On a welding robot's turret, the shoulder motor's two leads, 12 and 5 mm thick, cross the open edge of the deck and need holding before they reach the motor. From the midpoint between two M6 threads 24 mm apart on a machined pad, the thick lead passes 47 mm outward and the thin one 56 mm outward, both parallel to the line of the threads with their tops 42 mm above the pad. The pad is milled nearly 2 mm into the deck, with 11 mm rounds in its two rear corners; it is 46 mm wide, begins 12 mm behind the threads and ends about 23 mm in front of them, at the open edge; the turret starts and stops hard all day in welding spatter, and 1,500 sets a year are wanted.

The leads hang beyond the deck's edge, so the bracket has to step up and then out. One strip of 3 mm DC01 sheet, 40 mm wide, does this with two opposite 90° bends of 4 mm radius, laser-cut flat and folded.

The foot lies on the pad and has two 6.6 mm holes for the M6 screws. The riser stands from 17 to 20 mm in front of them, still over the pad. The shelf's underside is 42 mm up, so both leads lie against it from below. It reaches 69 mm out, past the thin lead.

Two slots of 4 × 6 mm, 22 mm apart, let one cable tie pass round both leads and the shelf. Corners have a 5 mm radius, with which the foot clears the rounds in the pad's rear corners by 1.8 mm.

The model, in CadQuery:

```python
"""Lead bracket.

X runs outward from the middle of the foot's rear edge, 9 mm behind the line of the threads; Z runs up from the pad.
"""

import cadquery as cq

CLEAR = {3: 3.4, 4: 4.5, 5: 5.5, 6: 6.6, 8: 9, 10: 11, 12: 13.5, 16: 18}
LEAD_BRACKET_HOLES = [(9, -12), (9, 12)]

thickness = 3
radius = 4  # inside the bends
outer = radius + thickness
width = 40
legs = (26, 42, 52)  # measured on the sheet's upper face

wall = legs[0]
top = thickness + legs[1]
length = wall + legs[2]

# The folded strip, seen from the side
piece = (
    cq.Workplane("XZ")
    .lineTo(wall - radius, 0)
    .tangentArcPoint((outer, outer))
    .lineTo(wall + thickness, top - outer)
    .tangentArcPoint((radius, radius))
    .lineTo(length, top - thickness)
    .lineTo(length, top)
    .lineTo(wall + outer, top)
    .tangentArcPoint((-outer, -outer))
    .lineTo(wall, outer)
    .tangentArcPoint((-radius, -radius))
    .lineTo(0, thickness)
    .close()
    .extrude(width / 2, both=True)
)

# Rounded corners at both ends
piece = piece.faces("<X or >X").edges("|Z").fillet(5)

# Screw holes in the foot
holes = (
    cq.Workplane("XY")
    .pushPoints(LEAD_BRACKET_HOLES)
    .circle(CLEAR[6] / 2)
    .extrude(thickness)
)

# Windows in the upper leg, 6 and 28 mm from its end
windows = (
    cq.Sketch()
    .push([(length - u - 2, 0) for u in (6, 28)])
    .rect(4, 6)
    .reset()
    .vertices()
    .fillet(1.5)
)
slots = cq.Workplane("XY", origin=(0, 0, top - thickness)).placeSketch(windows).extrude(thickness)

result = piece.cut(holes).cut(slots)
```
